- Top cover of a cabinet 800 x 600 mm. It carries the exhaust fan and lets in the supply cables. One per cabinet, 600 a year.
- Datum: the cabinet's middle, x right, y back.
- It rests on four corner blocks, each 45 mm square, with seats 1.5 mm below the frame's top. M12 screws or lifting eyes hold it at 735 x 535 mm. Along the edges, seals press on a frame face 14 mm below the top.
- From the fan's axis at x -140: inlet ring from below, 170 mm opening, screws at ±65, ±65; fan's bridge, screwed on from above at ±134, ±22; hood's legs, screwed on from below at ±20, ±126; motor cable's grommet, 10 mm hole, at -134, 60.
- From the cable entry's middle at x 160: 200 x 280 mm clear for all three phases; the cover plate's M5 studs at ±90, ±150 and ±110, 0.
- Fan and motor weigh 1.35 kg. IP31.

The roof is one sheet that has to seal, carry a fan and pass heavy cables. I cut it from 1.5 mm steel by laser, since it is mostly openings and hole patterns, and fold the edges down.

The sheet measures 770 x 570 mm and fills the 1.5 mm seats, so it ends level with the frame. The 10 mm flanges stiffen the edges between the corners. They stop 3 mm short of the corner blocks, because a flange running through would land on a block and hold the roof up.

All three phases pass one opening. Their currents add up to about zero, so the steel round it is hardly magnetised. A separate opening for each core would heat it.

The bridge's holes are 3.8 mm, so that 4.8 mm screws cut their thread in the sheet and need no nuts. The hood's holes are 5.5 mm: its screws pass through from inside, and nobody can take the hood off a running fan from outside.

CAD program (build123d, mm):

```python
"""Roof."""

from math import acos, tan
from build123d import *

WIDTH = 800
DEPTH = 600
FRAME = 45
INNER_X, INNER_Y = WIDTH / 2 - FRAME, DEPTH / 2 - FRAME
ANCHOR_IN = 32.5
SHEET, SHEET_R = 1.5, 2
PANEL_IN = 15
PANEL_FLANGE = 10
GLAND_X = 160
GLAND_STUDS = [(-90, -150), (90, -150), (-110, 0), (110, 0), (-90, 150), (90, 150)]
GLAND_OPENING = (200, 280)
FAN_X = -140
HOOD_SCREW = (20, 126)
INLET_HOLE = 170
INLET_SCREW = 65
BRIDGE_SCREW = (134, 22)
FAN_GROMMET = (-134, 60)
GROMMET_D = 10
CLEAR = {2.9: 3.2, 3.9: 4.5, 4: 4.5, 4.8: 5.5, 5: 5.5, 5.5: 6, 6: 6.6, 8: 9, 10: 11, 12: 13.5}
PILOT = {2.9: 2.3, 3.9: 3.1, 4.8: 3.8, 5.5: 4.3}
CUT = Mode.SUBTRACT
XY, XZ, YZ = Plane.XY, Plane.XZ, Plane.YZ
SIDES = (-1, 1)


def corners(x, y):
    return [(i * x, j * y) for i in SIDES for j in SIDES]


def prism(shape, start, end, plane=XY, mode=Mode.ADD, draft=0):
    """Extrudes a sketch between two heights over a plane; with draft it narrows toward the end."""
    way = plane.z_dir if end > start else -plane.z_dir
    faces = [f if f.normal_at().dot(way) > 0 else -f for f in (plane.offset(start) * shape).faces()]
    extrude(faces, amount=abs(end - start), dir=way, taper=draft, mode=mode)


def discs(d, points=((0, 0),)):
    with BuildSketch() as sketch:
        with Locations(*points):
            Circle(d / 2)
    return sketch.sketch


def oblongs(w, h, r=0, points=((0, 0),), angle=0):
    with BuildSketch() as sketch:
        with Locations(*points):
            RectangleRounded(w, h, r, rotation=angle) if r else Rectangle(w, h, rotation=angle)
    return sketch.sketch


def drill(d, points, start, end, plane=XY):
    prism(discs(d, points), start, end, plane, CUT)


def strip(points, t, r):
    """Section of a sheet of thickness t that is bent along a middle line, with inside radius r."""
    points = [Vector(p) for p in points]
    ways = [(b - a).normalized() for a, b in zip(points, points[1:])]
    normals = [Vector(-w.Y, w.X) for w in ways]
    edges = [Edge.make_line(points[k] - normals[k] * t / 2, points[k] + normals[k] * t / 2) for k in (0, -1)]
    for off in (-t / 2, t / 2):
        last = points[0] + normals[0] * off
        for corner, a, b, m, n in zip(points[1:], ways, ways[1:], normals, normals[1:]):
            hand = 1 if a.cross(b).Z > 0 else -1
            centre = corner - a * (r + t / 2) * tan(acos(a.dot(b)) / 2) + m * hand * (r + t / 2)
            arc = [centre + v * (off - hand * (r + t / 2)) for v in (m, (m + n).normalized(), n)]
            edges += [Edge.make_line(last, arc[0]), Edge.make_three_point_arc(*arc)]
            last = arc[2]
        edges.append(Edge.make_line(last, points[-1] + normals[-1] * off))
    return Face(Wire.combine(edges)[0])


def fold(points, t, r, start, end, plane=XY):
    prism(strip(points, t, r), start, end, plane)


def channel(w, leg, t):
    """Middle line of a U, w wide outside, with its back on y = 0 and its legs toward -y."""
    return [(t / 2 - w / 2, -leg), (t / 2 - w / 2, -t / 2), (w / 2 - t / 2, -t / 2), (w / 2 - t / 2, -leg)]


w, d, bend = WIDTH - 2 * PANEL_IN, DEPTH - 2 * PANEL_IN, SHEET + SHEET_R
x, y = INNER_X - 3, INNER_Y - 3  # the flanges end short of the corner blocks
round_fan = lambda points: [(FAN_X + u, v) for u, v in points]
with BuildPart() as part:
    prism(oblongs(w, d, 5), -SHEET, 0)
    prism(oblongs(2 * x + 4, 2 * bend + 2, 0, [(0, s * d / 2) for s in SIDES]), -SHEET, 0, mode=CUT)  # bend reliefs
    prism(oblongs(2 * bend + 2, 2 * y + 4, 0, [(s * w / 2, 0) for s in SIDES]), -SHEET, 0, mode=CUT)
    fold(channel(w, PANEL_FLANGE, SHEET), SHEET, SHEET_R, -y, y, XZ)
    fold(channel(d, PANEL_FLANGE, SHEET), SHEET, SHEET_R, -x, x, YZ)
    drill(CLEAR[12], corners(WIDTH / 2 - ANCHOR_IN, DEPTH / 2 - ANCHOR_IN), -SHEET, 0)
    prism(oblongs(*GLAND_OPENING, 10, [(GLAND_X, 0)]), -SHEET, 0, mode=CUT)
    drill(CLEAR[5], [(GLAND_X + u, v) for u, v in GLAND_STUDS], -SHEET, 0)
    drill(PILOT[4.8], round_fan(corners(*BRIDGE_SCREW)), -SHEET, 0)
    drill(INLET_HOLE, [(FAN_X, 0)], -SHEET, 0)
    drill(GROMMET_D, round_fan([FAN_GROMMET]), -SHEET, 0)
    drill(PILOT[3.9], round_fan(corners(INLET_SCREW, INLET_SCREW)), -SHEET, 0)
    drill(CLEAR[4.8], round_fan(corners(*HOOD_SCREW)), -SHEET, 0)

result = part.part
```
